- Stiffens the top of a thin sheet hood on a robot, where fitters lean during service.
- The hood is 2 mm steel. Outside, its crown has a radius of 332 mm over ±26°, followed by a 4 mm flat and a shoulder of 32 mm radius over 79° on each side.
- Below each shoulder a straight leg begins. A flat bar, 12 × 6 mm, runs along the leg with its upper edge 4 mm below the shoulder's end.
- The part may use the surface between the two bars. Nothing limits it along the hood.
- It stays on the hood for good.
- Needed: 300 a year.

The hood is weakest across its shallow crown, so the stiffener should run over it from side to side. I use a band that lies on the sheet and ends against the two bars, 4 mm down each leg. It thus spans crown and both shoulders without a free end.

The band is 3 mm thick. Bending stiffness grows with the cube of thickness, so it is (3/2)³ = 3.4 times as stiff as the hood sheet beneath it. A width of 70 mm spreads a hand's or knee's load.

DC01 rolls easily and welds to the hood. The blank is a plain strip, about 411 mm long, cut by laser and rolled to the hood's outer shape. Its ends are square to the legs, so they meet the bars flush. A pressed bead would stiffen the hood too, but would need a tool for 300 pieces.

The part in FreeCAD (millimetres):

```python
"""Hood strap."""

import math
import FreeCAD as App
import Part
from FreeCAD import Vector


def polar(r, angle, x=0, z=0):
    return x + r * math.cos(math.radians(angle)), z + r * math.sin(math.radians(angle))


HOOD_TOP = 164
HOOD_CROWN = (330, 26)
HOOD_SHOULDER = (30, 79)
HOOD_FLAT = 4
HOOD_T = 2
STRAP = (70, 3)
STRAP_LEG = 4

HOOD_LEAN = HOOD_CROWN[1] + HOOD_SHOULDER[1]
HOOD_KNUCKLE = polar(HOOD_FLAT, HOOD_CROWN[1] + 90, *polar(HOOD_CROWN[0] - HOOD_SHOULDER[0], HOOD_CROWN[1], HOOD_TOP - HOOD_CROWN[0]))  # the centre of a shoulder


def on_leg(down, out):
    """A place on a leg of the hood, so far down from its shoulder and out from its inside."""
    return polar(down, HOOD_LEAN + 90, *polar(HOOD_SHOULDER[0] + out, HOOD_LEAN, *HOOD_KNUCKLE))


def hood_outline(out, leg, z):
    """A shallow crown, two round shoulders and two legs that lean in; the edges and the two leg ends."""
    (crown, turn), shoulder = HOOD_CROWN, HOOD_SHOULDER[0] + out
    half = [polar(crown + out, turn, HOOD_TOP - crown), *(polar(shoulder, a, *HOOD_KNUCKLE) for a in (turn, (turn + HOOD_LEAN) / 2, HOOD_LEAN)), on_leg(leg, out)]
    far = [Vector(x, y, z) for x, y in half]
    near = [Vector(x, -y, z) for x, y in half]
    edges = [
        Part.LineSegment(near[4], near[3]).toShape(),
        Part.Arc(near[3], near[2], near[1]).toShape(),
        Part.LineSegment(near[1], near[0]).toShape(),
        Part.Arc(near[0], Vector(HOOD_TOP + out, 0, z), far[0]).toShape(),
        Part.LineSegment(far[0], far[1]).toShape(),
        Part.Arc(far[1], far[2], far[3]).toShape(),
        Part.LineSegment(far[3], far[4]).toShape(),
    ]
    return edges, near[4], far[4]


out = HOOD_T
t = STRAP[1]
leg = STRAP_LEG
z0 = 0
z1 = STRAP[0]

outer, outer_near, outer_far = hood_outline(out + t, leg, z0)
inner, inner_near, inner_far = hood_outline(out, leg, z0)
# square ends
far_end = Part.LineSegment(outer_far, inner_far).toShape()
near_end = Part.LineSegment(inner_near, outer_near).toShape()
profile = Part.Wire(outer + [far_end] + inner[::-1] + [near_end])

result = Part.Face(profile).extrude(Vector(0, 0, z1 - z0))
Part.show(result)
```
